This shaft drives a gear hob at 3,000 rpm, 200 Nm and 8 kN radially at the nose; 150 a year. From the nose face, outside: labyrinth on 101 mm to 54; 90 mm bearings to 162; a 90.05 mm tube to 397; M90x3 locknut to 427; a hub on a 1:12 taper, 85 mm at 431, to 509, a 77 mm land 514 to 539, M76x3 to 566, and a 72 mm tail. Inside: a collet needs a cone, 10 degrees a side, 76 mm at the mouth, and a 60 mm guide to 132; its 59.8 mm draw head stops at 199; a 52.98 mm foot stands at 205 on four M6 screws (43 mm circle, 30 degrees either side of two opposite 8 mm dowels on 40 mm); a 24.8 mm rod passes; 50 mm springs push 21 kN through a 51.8 mm washer at 400; a 52.94 mm collar slides between 536 and 559.

The cone and bearing seat must wear little and share one axis, while the threads must stay tough. I turn the shaft from 20MnCr5, case harden it with the threads masked, then grind and balance it.

- The nose leaves a 5.5 mm step against the 90.003 mm seat, enough to locate the first bearing. An undercut 0.4 mm deep lets the wheel run out there.
- The seat ends at 171 mm. Behind it the shaft drops to 89 mm, then rises to a 19 mm pilot of 89.98 mm that centres the tube, so little length needs close grinding.
- Two bores, 205 mm deep from the front and 200 mm from the rear, are joined by a 26 mm passage. The solid between them carries the foot's screw holes and the spring floor.
- The spring bore is 52 mm. Of the rear bore, only the collar's track, 53 mm, is ground.

Bending is low: even at the bearings' rear end, 8 kN x 162 mm = 1,300 Nm on a 90/61 mm section would give only 23 MPa.

CAD program (OpenSCAD, mm):

```openscad
// Shaft.

$fn = 96;

BEARING_BORE = 90;
BEARING_W = 24;
NOSE_D = 101;
NOSE_L = 54;
NOSE_CHAMFER = 2;
SPACER_W = 12;
SLEEVE_L = 234;
SLEEVE_GAP = 1;
LEAD_IN_L = 2.2;
EDGE = 0.5;
CHAMFER = 1;
SPACER_Z = NOSE_L + 2 * BEARING_W;
SLEEVE_Z = SPACER_Z + SPACER_W + 2 * BEARING_W;
TUBE_L = SLEEVE_L + SLEEVE_GAP;
NUT_Z = SLEEVE_Z + TUBE_L;
LENGTH = 600;
SEAT_D = BEARING_BORE + 0.003;  // js4, for P4 rings
SEAT_END = SLEEVE_Z + 9;
WAIST_D = 89;
PILOT_D = 89.98;  // the pilot centres the spacer tube
PILOT_Z = 372;
PILOT_END = 391;
NUT_THREAD = 90;
REAR_THREAD = 76;
THREAD_DEPTH = 2;
UNDERCUT_W = 3;
UNDERCUT_DEPTH = 0.4;
SHOULDER_R = 0.8;
TAPER_D = 85;
TAPER = 1 / 12;
TAPER_Z = 431;
TAPER_END = 509;
LAND_D = 77;
LAND_Z = 514;
LAND_END = 539;
REAR_THREAD_Z = 543;
TAIL_Z = 566;
TAIL_D = 72;
CONE_MOUTH = 76;
CONE_ANGLE = 10;
GUIDE_BORE = 60;
GUIDE_END = 132;
RECESS_D = 61;
SPIGOT_D = 53;
LEDGE_Z = 199;  // the draw head meets the ledge
FLOOR_Z = 205;  // the stop stands on the floor
ROD_BORE = 26;
SPRING_BORE = 52;
SPRING_FLOOR = 400;
TRACK_BORE = 53;  // the guide collar slides here
TRACK_Z = 528;
CONE_SLOPE = tan(CONE_ANGLE);
CONE_END = (CONE_MOUTH - GUIDE_BORE) / 2 / CONE_SLOPE;
SCREW_D = 6;
SCREW_CIRCLE = 43;
SCREW_SPREAD = 30;
SCREW_CORE = 5;
SCREW_TAPPED = 16;
DOWEL_CORE = 7.8;
FLOOR_DRILLED = 20;
DRILL_POINT = 0.3;
DOWEL_D = 8;
DOWEL_CIRCLE = 40;
DOWEL_HOLE = DOWEL_D + 0.02;  // tight in the stop, a slip fit in the shaft
DOWEL_DEPTH = 16;
EPS = 0.01;

// rounded root of a shoulder that faces up (side = 1) or down (side = -1)
function shoulder_root(r, z, side) = [
    for (a = [0 : 7.5 : 90])
        let (turn = (side > 0 ? 270 : 180) - a)
        [r + SHOULDER_R * (1 + cos(turn)), z + SHOULDER_R * (side + sin(turn))]
];

// [radius, height] from nose to tail
function shaft_outside() =
    let (
        nose = NOSE_D / 2, seat = SEAT_D / 2, waist = WAIST_D / 2,
        pilot = PILOT_D / 2, land = LAND_D / 2, tail = TAIL_D / 2,
        large = (TAPER_D - UNDERCUT_W * TAPER) / 2,
        small = (TAPER_D - (TAPER_END - EDGE - TAPER_Z) * TAPER) / 2,
        seat_root = seat - UNDERCUT_DEPTH,
        taper_root = TAPER_D / 2 - UNDERCUT_DEPTH,
        crest = NUT_THREAD / 2,
        rear_crest = REAR_THREAD / 2,
        root = crest - THREAD_DEPTH,
        rear_root = rear_crest - THREAD_DEPTH
    )
    [
        // nose
        [nose - NOSE_CHAMFER, 0], [nose, NOSE_CHAMFER], [nose, NOSE_L - EDGE], [nose - EDGE, NOSE_L], [seat, NOSE_L],
        // undercut and bearing seat
        [seat_root, NOSE_L + UNDERCUT_DEPTH], [seat_root, NOSE_L + UNDERCUT_W - CHAMFER],
        [seat, NOSE_L + UNDERCUT_W], [seat, SEAT_END],
        // waist and pilot
        [waist, SEAT_END + CHAMFER], [waist, PILOT_Z - CHAMFER], [pilot, PILOT_Z], [pilot, PILOT_END],
        // locknut thread and its relief
        [root, PILOT_END + THREAD_DEPTH], [root, NUT_Z], [crest, NUT_Z + THREAD_DEPTH],
        [crest, TAPER_Z - THREAD_DEPTH], [root, TAPER_Z],
        // drive taper
        each shoulder_root(taper_root, TAPER_Z, 1),
        [taper_root, TAPER_Z + UNDERCUT_W - CHAMFER], [large, TAPER_Z + UNDERCUT_W],
        [small, TAPER_END - EDGE], [small - EDGE, TAPER_END],
        // groove and land
        each shoulder_root(rear_root, TAPER_END, 1),
        each shoulder_root(rear_root, LAND_Z, -1),
        [land - EDGE, LAND_Z], [land, LAND_Z + EDGE],
        [land, LAND_END - EDGE], [land - EDGE, LAND_END],
        // rear thread and its relief
        each shoulder_root(rear_root, LAND_END, 1),
        [rear_root, REAR_THREAD_Z], [rear_crest, REAR_THREAD_Z + THREAD_DEPTH],
        [rear_crest, TAIL_Z - THREAD_DEPTH],
        // tail
        [tail, TAIL_Z], [tail, LENGTH - CHAMFER], [tail - CHAMFER, LENGTH]
    ];

// [radius, height] of the front and the rear bore, which the rod's passage joins
function shaft_bores() =
    let (
        guide = GUIDE_BORE / 2, recess = RECESS_D / 2, spigot = SPIGOT_D / 2,
        passage = ROD_BORE / 2, spring = SPRING_BORE / 2, track = TRACK_BORE / 2
    )
    [
        // cone, guide and room for the draw head
        [CONE_MOUTH / 2, 0], [guide, CONE_END], [guide, GUIDE_END], [recess, GUIDE_END + LEAD_IN_L],
        [recess, LEDGE_Z - EDGE], [recess - EDGE, LEDGE_Z],
        // seat of the stop, with its undercut
        [spigot + EDGE, LEDGE_Z], [spigot, LEDGE_Z + EDGE], [spigot, FLOOR_Z - 2 * CHAMFER],
        [spigot + UNDERCUT_DEPTH, FLOOR_Z - CHAMFER], [spigot + UNDERCUT_DEPTH, FLOOR_Z - UNDERCUT_DEPTH],
        [spigot, FLOOR_Z], [passage, FLOOR_Z],
        // spring room
        [passage, SPRING_FLOOR], [spring - UNDERCUT_DEPTH, SPRING_FLOOR], [spring, SPRING_FLOOR + UNDERCUT_DEPTH],
        [spring, TRACK_Z - CHAMFER],
        // the collar's track, with its undercut
        [track + UNDERCUT_DEPTH, TRACK_Z], [track + UNDERCUT_DEPTH, TRACK_Z + UNDERCUT_W - CHAMFER],
        [track, TRACK_Z + UNDERCUT_W], [track, LENGTH - CHAMFER], [track + CHAMFER, LENGTH]
    ];

function reversed(points) = [for (i = [len(points) - 1 : -1 : 0]) points[i]];

// drilled to the core, then opened to d over its depth
module floor_hole(core, d, depth) {
    rotate_extrude()
        polygon([
            [0, -EPS], [d / 2, -EPS], [d / 2, depth], [core / 2, depth],
            [core / 2, FLOOR_DRILLED], [0, FLOOR_DRILLED + DRILL_POINT * core]
        ]);
}

difference() {
    rotate_extrude($fn = 180)
        polygon(concat(shaft_outside(), reversed(shaft_bores())));

    // holes for the stop's screws and dowels
    translate([0, 0, FLOOR_Z]) {
        for (side = [0, 180], turn = [-SCREW_SPREAD, SCREW_SPREAD])
            rotate([0, 0, side + turn])
                translate([0, SCREW_CIRCLE / 2, 0])
                    floor_hole(SCREW_CORE, SCREW_D, SCREW_TAPPED);
        for (side = [1, -1])
            translate([0, side * DOWEL_CIRCLE / 2, 0])
                floor_hole(DOWEL_CORE, DOWEL_HOLE, DOWEL_DEPTH);
    }
}
```
